The measuring cylinder of a piston burette holds the titrant and sets the volume of every dose.

- Deliver 10 mL over a 50 mm stroke, at up to 2 bar.
- The piston has two lips 16.08 mm across when free, enters from below and needs a smooth, round bore. Its crown is a cone from 15.7 to 5.7 mm over 5.5 mm, which starts 16.5 mm above the piston's foot. That foot travels from 2 to 52 mm above the floor of the cylinder's recess, and can overrun by 2 mm each way.
- Below, the cylinder stands in a 28.5 mm recess and is clamped down by washers of 28 mm outside and 21 mm bore, which are dropped over it from the top.
- Above, a head screws on by a GL14 thread (14 x 2.5) and seals on the rim with an O-ring of 6 x 1.5 mm. The head's thread lies 3.8 to 12 mm below the rim; above it the head's bore is 12.4 mm.
- The rim may stand at most 92 mm above the recess floor.
- Titrant: iodine and sulphur dioxide in methanol. The user should see bubbles.
- Make 1,000 a year.

Clear, inert and hard enough to polish: that is borosilicate 3.3. I work it on a glass lathe from tube of 20 mm with 2.2 mm walls. The 15.6 mm bore leaves 0.2 mm a side to grind to 16 mm H7 and polish.

A 16 mm bore has 201 mm², so 50 mm delivers 10.05 mL. At 2 bar the 2 mm wall sees 0.2 x 8 / 2 = 0.8 MPa, which is little even for glass.

The foot is a flange 28 mm across and 4.5 mm thick, so the clamp squeezes glass between flat faces. The 20 mm body passes through the 21 mm washers. The bore opens to 17 mm over its first 1.5 mm, which leads the lips in without cutting them.

At the top the bore narrows to 6 mm over 5.5 mm, matching the piston's cone. The GL14 thread ends 5 mm below the rim, and the plain 12 mm mouth above it enters the head. Total height is 90 mm.

CAD program (build123d, mm):

```python
"""Cylinder."""

from build123d import *

CUT = Mode.SUBTRACT
BORE = 16
CYLINDER_H = 90
FLANGE_H = 4.5


def spun(skin):
    """A round body from the (r, z) corners of its skin, bottom to top; a third number rounds a corner."""
    corners = [(0, skin[0][1])] * bool(skin[0][0]) + [c[:2] for c in skin] + [(0, skin[-1][1])] * bool(skin[-1][0])
    with BuildPart() as body:
        with BuildSketch(Plane.XZ) as section:
            Polygon(*corners, align=None)
            for r, z, radius in (c for c in skin if len(c) == 3):
                fillet(section.vertices().sort_by_distance((r, z, 0))[0], radius)
        revolve(axis=Axis.Z)
    return body.part


def hollow(outer, *rooms):
    with BuildPart() as body:
        add(spun(outer))
        for room in rooms:
            add(spun(room), mode=CUT)
    return body.part


NECK_THREAD, SHOULDER_Z = (CYLINDER_H - 13, CYLINDER_H - 5), 71.5  # GL14
CYLINDER = [(14, 0, 0.5), (14, FLANGE_H, 0.5), (10, FLANGE_H, 0.5), (10, SHOULDER_Z + 0.5, 3), (7, SHOULDER_Z + 5, 1), (7, NECK_THREAD[1]), (6, NECK_THREAD[1]), (6, CYLINDER_H)]
CYLINDER_BORE = [(BORE / 2 + 0.5, -1), (BORE / 2 + 0.5, 0), (BORE / 2, 1.5), (BORE / 2, SHOULDER_Z, 2), (3, SHOULDER_Z + 5.5, 2), (3, CYLINDER_H + 1)]

result = hollow(CYLINDER, CYLINDER_BORE)
```
